A stepper turns a hollow shaft through one pair of spur gears. The pinion exists: 28 teeth, module 1, 20 degrees. The shaft must turn at a quarter of its speed, 70 mm away from it. Design the large gear.

Its seat on the shaft is 27.97 mm across and 16 mm long, and starts at a 32 mm collar. A flat 0.5 mm deep and 6 mm long is centred 4 mm from the collar. The pinion's teeth lie 8 to 16 mm from the collar. Fixed parts begin 17 mm from the collar, and fixed posts stand 64 mm from the shaft's axis.

The shaft turns at up to 60 rpm, with 2 N m at most, in room air beside a warm chamber. It must run smoothly in both directions. The gear has to come off when the shaft's seal is changed. We need 30 a year.

Ratio and pinion fix the teeth: 4 x 28 = 112 at module 1, a pitch circle of 112 mm. The tips reach 57 mm radius and pass the posts with 7 mm to spare.

The load is small. At 56 mm, 2 N m is 36 N on a tooth, and 36/(8 x 1 x 0.45) gives about 10 MPa over the 8 mm face. C45 is chosen because it turns and hobs cleanly, and it is blackened against rust. The teeth are hobbed on the finished bore so that they run true to the shaft. Each is 0.08 mm thinner than nominal for backlash.

The bore is 28 mm, a close slide on the seat. The hub, 40 mm across and 8 mm long, lies toward the collar. That brings the teeth level with the pinion, and puts a single M4 set screw over the shaft's flat, where a key can reach it.

The part in build123d (millimetres):

```python
"""Drum gear."""

import math
from build123d import *

TUBE_HEAD_D = 28
MODULE = 1
WHEEL_TEETH = 112
GEAR_W = 8
GEAR_HUB_L = 8
BACKLASH = 0.08
PX = (1, 0, 0)
PY = (0, 1, 0)
PZ = (0, 0, 1)
ADD, CUT, BOTH = Mode.ADD, Mode.SUBTRACT, (-1, 1)


def at(point, z_way=PZ, x_way=None):
    """The place whose origin is point and whose z and x axes point these ways."""
    return Location(Plane(point, x_dir=x_way or (PY if abs(tuple(z_way)[0]) > 0.9 else PX), z_dir=z_way))


def polar(radius, angle):
    return radius * math.cos(math.radians(angle)), radius * math.sin(math.radians(angle))


def boss(d, points, way, length, mode=ADD):
    with Locations(*[at(p, way) for p in points]):
        Cylinder(d / 2, length, align=(Align.CENTER, Align.CENTER, Align.MIN), mode=mode)


def drill(d, points, way, depth):
    boss(d, points, way, depth, CUT)


def disc(d, z0, z1, mode=ADD):
    boss(d, [(0, 0, z0)], PZ, z1 - z0, mode)


def profile(plane, *outlines):
    """A sketch of closed outlines; a corner (u, v, radius) is rounded."""
    with BuildSketch(plane) as sketch:
        for corners in outlines:
            turn = sum(a[0] * b[1] - b[0] * a[1] for a, b in zip(corners, [*corners[1:], corners[0]]))
            Polygon(*[c[:2] for c in (corners if turn > 0 else corners[::-1])], align=None)
        round_corners = [c for corners in outlines for c in corners if len(c) > 2 and c[2]]
        for radius in sorted({c[2] for c in round_corners}):
            fillet([v for v in sketch.vertices() if any(c[2] == radius and math.hypot(v.X - c[0], v.Y - c[1]) < 1e-4 for c in round_corners)], radius)
    return sketch.sketch


def turned(corners, mode=ADD):
    """An outline of (radius, z) revolved about Z."""
    revolve(profile(Plane.XZ, corners), Axis.Z, mode=mode)


WHEEL_HUB = 40
teeth = WHEEL_TEETH
bore = TUBE_HEAD_D
hub = WHEEL_HUB

pitch = MODULE * teeth / 2
base, root, tip = pitch * math.cos(math.radians(20)), pitch - 1.25 * MODULE, pitch + MODULE
involute = lambda r: math.tan(math.acos(base / r)) - math.acos(base / r)
half = lambda r: math.degrees((math.pi * MODULE / 2 - BACKLASH) / (2 * pitch) + involute(pitch) - involute(max(r, base)))
flank = (max(root, base), pitch, tip)
with BuildLine() as tooth:
    for s in BOTH:
        ThreePointArc(*[polar(r, s * half(r)) for r in flank])
        if base > root:
            Line(polar(root, s * half(root)), polar(base, s * half(base)))
    Line(polar(tip, -half(tip)), polar(tip, half(tip)))
    Line(polar(root, half(root)), polar(root, 360 / teeth - half(root)))
rim = Wire([edge.rotate(Axis.Z, 360 * k / teeth) for k in range(teeth) for edge in tooth.edges()])
with BuildPart() as gear:
    extrude(Pos(0, 0, GEAR_HUB_L) * Face(rim), GEAR_W, dir=PZ)
    disc(hub, 0, GEAR_HUB_L)
    turned([(0, 0), (bore / 2 + 0.5, 0), (bore / 2, 0.5), (bore / 2, GEAR_HUB_L + GEAR_W - 0.5), (bore / 2 + 0.5, GEAR_HUB_L + GEAR_W), (0, GEAR_HUB_L + GEAR_W)], CUT)
    drill(4, [(0, 0, GEAR_HUB_L / 2)], PX, hub / 2)

result = gear.part
```
